The rear wheel of a small tracked robot turns freely and keeps the track in line. Positions are in mm outward from the shoulder of its fixed axle, which is 12.4 across.

Two ball bearings sit on the axle: 10 x 15 x 4 at 0 to 4, and 10 x 19 x 5 at 12.6 to 17.6. Their inner rings stay still; the outer rings start at 13.6 and 16.6 across. A cap 13.5 across stands outside the second one. The track's band is 18.5 wide with its middle at 10.05, and its inner face must run on a diameter of 34. On that face, along the middle, stand teeth 2.8 high, 5.6 across at the base and 1 at the tip. The chassis wall is at −4.2.

The track pulls with about 10 N, and a landing puts 50 N on the rim at the track's middle. Build quantity is 400 a year, two a robot.

With the load between the bearings, the landing splits into about 31 N on the outer and 19 N on the inner one, and the wheel does not tilt on its axle.

The rim is 20.2 wide, 0.8 or more beyond the band on each side. A V-groove guides the teeth: 7.6 wide at the rim for a base of 5.6, and 3.6 deep for a height of 2.8. The teeth run free until the track drifts by about 0.9 mm, and then the slope pushes them back.

Each bearing is pressed in from its own side, against a shoulder that touches only its outer ring. The larger one lies 2.6 below the face. The seats stand 0.1 clear a side, with eight crush ribs that grip by 0.04, so they are used as printed.

The wheel prints in PETG with its axis upright. The inner shoulder therefore begins with a step of only 0.3 and closes in as a cone, which needs no support.

The model, in CadQuery:

```python
"""Idler. The rear wheel: a groove guides the track's teeth, and a shoulder lies between its two bearings."""

import cadquery as cq

lead_in = 0.4
bearing_od = 19
bearing_w = 5
outer_shoulder_d = 16.6
thin_od = 15
thin_w = 4
thin_shoulder_d = 13.6
rib_gap, crush, rib_r, rib_count = 0.1, 0.04, 1, 8
ledge = 0.3  # the widest step that prints without support
track_x = 54.75
idler_r = 17
idler_x, idler_w, bearing_sink = 44.7, 20.2, 2.6
groove_w, groove_root, groove_depth = 7.6, 1.4, 3.6


def turned(*profile):
    """A body of revolution about z, from (diameter, z) corners."""
    return (
        cq.Workplane("XZ")
        .polyline([(d / 2, z) for d, z in profile])
        .close()
        .revolve(360, (0, 0, 0), (0, 1, 0))
    )


def bore(d, depth):
    """The room of a hole that goes down from z = 0, with its lead-in."""
    return turned((0, 0), (0, -depth), (d, -depth), (d, -lead_in), (d + 2 * lead_in, 0))


def crush_rib(length):
    """It stands on z = 0, and its top is a lead-in."""
    return turned((0, 0), (2 * rib_r, 0), (2 * rib_r, length - 0.8), (2 * rib_r - 0.6, length), (0, length))


def bearing_seat(d, width, depth):
    """The room of a bearing at the bottom of a bore that goes down from z = 0."""
    r = d / 2 + rib_gap
    rib = crush_rib(min(width, depth - lead_in)).val()
    ribs = (
        cq.Workplane("XY", origin=(0, 0, -depth))
        .polarArray(d / 2 - crush + rib_r, 180 / rib_count, 360, rib_count)
        .eachpoint(lambda loc: rib.moved(loc), useLocalCoordinates=True)
    )
    return bore(2 * r, depth).cut(ribs)


rim, root, middle = 2 * idler_r, 2 * (idler_r - groove_depth), track_x - idler_x
stop = thin_od + 2 * (rib_gap - ledge)
idler = turned(
    (stop, 0), (rim - 1.6, 0), (rim, 0.8), (rim, middle - groove_w / 2), (root, middle - groove_root / 2),
    (root, middle + groove_root / 2), (rim, middle + groove_w / 2), (rim, idler_w - 0.8), (rim - 1.6, idler_w),
    (outer_shoulder_d, idler_w), (outer_shoulder_d, thin_w + 3), (thin_shoulder_d, thin_w + 1), (stop, thin_w + ledge),
)
idler = idler.cut(bearing_seat(bearing_od, bearing_w, bearing_w + bearing_sink).translate((0, 0, idler_w)))
idler = idler.cut(bearing_seat(thin_od, thin_w, thin_w).rotate((0, 0, 0), (1, 0, 0), 180))

result = idler
```
